Users of the tissue processor set down dripping baskets beside the chamber. Give them a loose tray there that lifts out for washing and can't slide about.

Datum: centre of the tray's place, on the flat top of the machine. A raised pad already stands there, 8 mm high. Including its root radii it measures 289 mm front to back and 287 mm across; its corners have a 60 mm radius and its sides lean in 25 degrees. Outside its two right-hand corners stand screw heads, 7.6 mm across and 2.2 mm high, 130 mm in front of and behind the centre and 138.5 mm to its right. Behind, 149.5 mm from the centre, starts the foot of the screen, 19 mm high; the tray's top should run level into it. To the left, a hump begins 163 mm from centre. To the right, the flat ends 148 mm from centre, where the machine's edge rounds off. The tray carries 30 N and should hold at least 100 ml of drips: xylene, alcohol, formalin and wax. Lifting it must take one hand. Annual need: 400.

The pad can do the locating if the tray is an upside-down dish that drops over it. With walls 3 mm thick and 297 x 295 mm outside, it has about 1 mm of play round the pad and leaves 1 mm to the screen's foot. Its nearly square corners take in the two screw heads, which the wall clears by about 1 mm even with the play taken up. Its height is 19 mm, level with the foot.

Polypropylene puts up with these liquids in the brief contact of drips and wipes off easily. The shape is shallow with an even wall, so I thermoform and trim it. Sides have 3 degrees of draft and the upper edge a 4.5 mm radius.

The top is sunk 3 mm inside a 16 mm border, with gently sloping sides; that holds about 190 ml. The underside of this hollow stays 5 mm above the pad, so the tray stands on its rim and doesn't rock.

A shallow arch in the right-hand rim, 94 mm long and 3.5 mm high, is there to lift it by. As drawn it's too low: fingertips are some 10 mm thick, so only nails get under, and lifting with one hand isn't assured. Before the tray is made, the arch must be raised to 12 mm, which leaves 7 mm of the side above it.

CAD program (build123d, mm):

```python
"""Work tray, in the machine's coordinates: x runs to the back, y to the left and z up.
The brief's datum, the centre of the tray's place, is at (-115.5, -197.5, 1062)."""

from math import radians, tan
from build123d import *

CUT = Mode.SUBTRACT
AFT = (1, 0, 0)
LEFT = (0, 1, 0)
UP = (0, 0, 1)


def rect(u0, u1, v0, v1, r=0):
    return [(*p, r) if r else p for p in ((u0, v0), (u1, v0), (u1, v1), (u0, v1))]


SIDE = 350
TOP = 1062
SCREEN_Y = -197.5
SCREEN_HALF = 147.5
SHELL = 3
TRAY_X, TRAY_H, FINGER_NOTCH = (-264, 33), 19, [(-174, TOP), (-80, TOP, -127, TOP + 3.5)]


def outline(points):
    """A closed sketch. (u, v, r) rounds that corner; (u, v, um, vm) is reached by an arc through (um, vm)."""
    with BuildSketch() as sketch:
        with BuildLine():
            for p, q in zip(points[-1:] + points, points):
                ThreePointArc(p[:2], q[2:], q[:2]) if len(q) == 4 else Line(p[:2], q[:2])
        make_face()
        for u, v, r in (p for p in points if len(p) == 3):
            fillet(sketch.vertices().sort_by_distance((u, v, 0))[0], r)
    return sketch.sketch


def prism(axis, a, b, sketch, mode=Mode.ADD, on=Location(), taper=0):
    """Extrudes a sketch or outline from a to b. Its (u, v) are (y, z) along X, (x, z) along Y and (x, y) along Z."""
    plane, way = {"X": (Plane.YZ, AFT), "Y": (Plane.XZ, LEFT), "Z": (Plane.XY, UP)}[axis]
    start, end = on * Pos(Vector(way) * a), on * Pos(Vector(way) * b)
    sketch = outline(sketch) if isinstance(sketch, list) else sketch
    extrude(start * plane.location * sketch, abs(b - a), dir=(end.position - start.position).normalized(), taper=taper, mode=mode)


def drafted(z0, z1, u0, u1, v0, v1, r, draft, mode=Mode.ADD, on=Location()):
    """A block with round corners that narrows from z0 to z1."""
    d = abs(z1 - z0) * tan(radians(draft))
    loft([on * Pos(0, 0, z) * outline(rect(u0 + i, u1 - i, v0 + i, v1 - i, r)) for z, i in ((z0, 0), (z1, d))], ruled=True, mode=mode)


def tray_body(w):
    with BuildPart() as part:
        x0, x1, y0, y1, top = *TRAY_X, SCREEN_Y - SCREEN_HALF, SCREEN_Y + SCREEN_HALF, TOP + TRAY_H - w
        drafted(TOP - 8, top, x0 + w, x1 - w, y0 + w, y1 - w, 8 - w, 3)
        fillet(part.edges().group_by(Axis.Z)[-1], 4.5 - w)
        drafted(top, top - 3, x0 + 16, x1 - 16, y0 + 16, y1 - 16, 20, 75, CUT)
    return part.part


with BuildPart() as part:
    add(tray_body(0))
    add(tray_body(SHELL), mode=CUT)
    split(bisect_by=Plane.XY.offset(TOP))
    prism("Y", -SIDE, 15 - SIDE, FINGER_NOTCH, CUT)

result = part.part
```
